The tines of a scrap grapple need a solid point that digs, prises and wears: 840 a year. Each tine is a box made of two 8 mm strips, 100 mm wide, whose outer faces are 65 mm apart at their ends and 77 mm apart 45 mm further back; the back strip is curved to 450 mm radius, and the box's side plates, 88 mm over their outer faces, stop at that 45 mm mark. On the gripping side, an 80 mm wide wear strip runs on for 90 mm past the box and is welded to the point. One point may take 70 kN across its end, in stone and steel scrap, and a depot must be able to cut it off and weld on a new one.

Wear and 70 kN of prising call for hard steel right through, so I cut the point by water jet from 90 mm thick 450 HB plate. A flame would heat so small a piece right through and soften it. Its whole shape lies in one profile and needs no forging die.

The profile carries on the strips' outer lines for about 100 mm, and so backs the wear strip to its end. It tapers from 65 mm to an edge of 24 mm, thin enough to enter a heap.

At the rear, a 45 mm tongue fills the space between the strips up to the side plates. The strips close on it, so the load passes by contact as well as by weld. At the strips' ends the tongue is 49 mm deep: 70 kN × 0.1 m on 90 × 49² / 6 mm³ gives about 195 MPa.

The shoulders slope away from the strips' ends and so form the weld grooves. The plate is preheated before welding. At 90 mm it is narrower than the strips, which leaves 5 mm a side for the weld.

The part in CadQuery (millimetres):

```python
"""Jaw tip. Its shoulders slope away from the ends of the strips, for their welds.

Drawn in the tine's frame: the origin is the centre of the cross tube that the tine's root is welded to,
X runs along the straight of the tine's back, and the tip's 90 mm width rises along Z from 0.
"""

import math
import cadquery as cq


class Lane:
    """A straight, an arc to the right, and a straight again."""

    def __init__(self, start, heading, lead, radius, sweep):
        self.start = start
        self.heading = heading
        self.lead = lead
        self.radius = radius
        self.sweep = sweep


def polar(length, angle, start=(0, 0)):
    return (start[0] + length * math.cos(math.radians(angle)), start[1] + length * math.sin(math.radians(angle)))


def bend_end(lane):
    return lane.lead + lane.radius * math.radians(lane.sweep)


def lane_heading(lane, s):
    return lane.heading - min(max(math.degrees((s - lane.lead) / lane.radius), 0), lane.sweep)


def on_lane(lane, s, left=0):
    """The point s along a lane and so far to its left."""
    centre = polar(lane.radius, lane.heading - 90, polar(lane.lead, lane.heading, lane.start))
    heading = lane_heading(lane, s)
    return polar(min(s - lane.lead, 0) + max(s - bend_end(lane), 0), heading, polar(lane.radius + left, heading + 90, centre))


FIT_UP = 0.1  # root gap of welds
STRIP_T = 8
TUBE_D = 168
TINE_ROOT, TINE_TAPER = TUBE_D / 2 + STRIP_T, 2.3
BACK = Lane((0, TINE_ROOT), 0, 470, 450, 90)  # the tine's back and face, from the cross tube's centre
FACE = Lane(polar(TINE_ROOT, TINE_TAPER - 90), TINE_TAPER, 487, 370, 67)
BACK_ROLL = 82  # the solid tip takes the rest of the back's arc
BACK_END, FACE_END = BACK.lead + BACK.radius * math.radians(BACK_ROLL), bend_end(FACE) + 30
TIP_BACK, TIP_FACE, TIP_W = bend_end(BACK) + 40, 1055, 90
TONGUE_L = 45  # the tip's tongue lies between the back and the face, which close on it
SIDE_END = (BACK_END - TONGUE_L, FACE_END - TONGUE_L)

inset = STRIP_T + FIT_UP
tip = (
    cq.Workplane("XY")
    # the tip's back, end and face
    .moveTo(*on_lane(BACK, BACK_END + STRIP_T))
    .threePointArc(on_lane(BACK, (BACK_END + STRIP_T + bend_end(BACK)) / 2), on_lane(BACK, bend_end(BACK)))
    .lineTo(*on_lane(BACK, TIP_BACK))
    .lineTo(*on_lane(FACE, TIP_FACE))
    .lineTo(*on_lane(FACE, FACE_END + STRIP_T))
    # the tongue, between the sloping shoulders
    .lineTo(*on_lane(FACE, FACE_END + FIT_UP, inset))
    .lineTo(*on_lane(FACE, bend_end(FACE), inset))
    .threePointArc(on_lane(FACE, (bend_end(FACE) + SIDE_END[1]) / 2, inset), on_lane(FACE, SIDE_END[1], inset))
    .lineTo(*on_lane(BACK, SIDE_END[0], -inset))
    .threePointArc(on_lane(BACK, (SIDE_END[0] + BACK_END + FIT_UP) / 2, -inset), on_lane(BACK, BACK_END + FIT_UP, -inset))
    .close()
    .extrude(TIP_W)
)

result = tip
```
